- Job: carry one long side of a removable steel hatch in a cart's deck. 120 a year.
- Datum: the middle of the battery bay; x along the hatch's long side, y across it.
- Hatch: 8 mm thick, edge at y = 272.5, flush with the 8 mm deck. Its screw holes for countersunk M8 x 16 lie at x = ±130 and ±390, y = 258.
- Deck opening's edge: y = 274.5. A cross beam's upright face stands at y = 298, under the deck.
- Batteries reaching to y = 241.5 are lifted past.
- Side beams stand at x = ±496; shorter ledges close the bay's ends, reaching out to x = ±460.5.
- A wheel or foot on the hatch's edge can put 24.5 kN on this piece. The hatch's ribs arrive at x = 0, ±140 and ±280.

The ledge has to fill the strip between the battery's path and the beam's face. Flat bar 50 x 10 mm does it: set against the beam, its inner edge lies at y = 248, 6.5 mm clear of the battery. It laps the hatch by 24.5 mm and the deck by 23.5 mm. S235 bar sawn to 921 mm covers the end ledges too.

The outer edge is buried in the corner between deck and beam, where no torch reaches the deck joint. So seven 18 mm holes, 140 mm apart, let me plug weld the bar up to the deck. Five line up with the hatch's ribs, where the load arrives, and one lies beyond them at each end. A plug weld needs a hole at least 8 mm wider than the bar is thick, here 18 mm. A 14 mm hole would be 4 mm too narrow, and the arc might not fuse the deck at the bottom. The 18 mm holes leave 3 mm of bar beside the beam and 2.5 mm of deck beside the opening.

The four M8 threads sit 15 mm inward of the bar's centreline. The 16 mm screws pass 8 mm of hatch, which leaves 8 mm in the thread, within the bar's 10.

The model, in FreeCAD:

```python
"""Long ledge. The origin is the middle of its top face, at y = 273 from the middle of the battery bay; +y points to the cross beam."""

import FreeCAD as App
import Part
from FreeCAD import Vector

HATCH_W = 870
HATCH_L = 545
HATCH_LONG_ROW = [(x, 258) for x in (-390, -130, 130, 390)]
LEDGE_W, LEDGE_T, LEDGE_LAP = 50, 10, 24.5  # flat bar under the hatch's rim; a battery passes between the ledges with 13 to spare
LEDGE_X, LEDGE_Y = HATCH_W / 2 - LEDGE_LAP + LEDGE_W / 2, HATCH_L / 2 - LEDGE_LAP + LEDGE_W / 2
LONG_LEDGE = 2 * LEDGE_X + LEDGE_W
RIB_COUNT = 5
RIB_PITCH = 140
PLUG_D, PLUG_Y, PLUG_COUNT = 18, 13, RIB_COUNT + 2  # plug welds hang the long ledges from the deck at each rib; their holes are 8 wider than the bar is thick

ledge = Part.makeBox(LONG_LEDGE, LEDGE_W, LEDGE_T, Vector(-LONG_LEDGE / 2, -LEDGE_W / 2, -LEDGE_T))

holes = []
for x, y in HATCH_LONG_ROW:
    holes.append(Part.makeCylinder(8 / 2, LEDGE_T + 2, Vector(x, y - LEDGE_Y, -LEDGE_T - 1)))  # M8
for i in range(PLUG_COUNT):
    x = (i - (PLUG_COUNT - 1) / 2) * RIB_PITCH
    holes.append(Part.makeCylinder(PLUG_D / 2, LEDGE_T + 2, Vector(x, PLUG_Y, -LEDGE_T - 1)))

result = ledge.cut(holes)
Part.show(result)
```
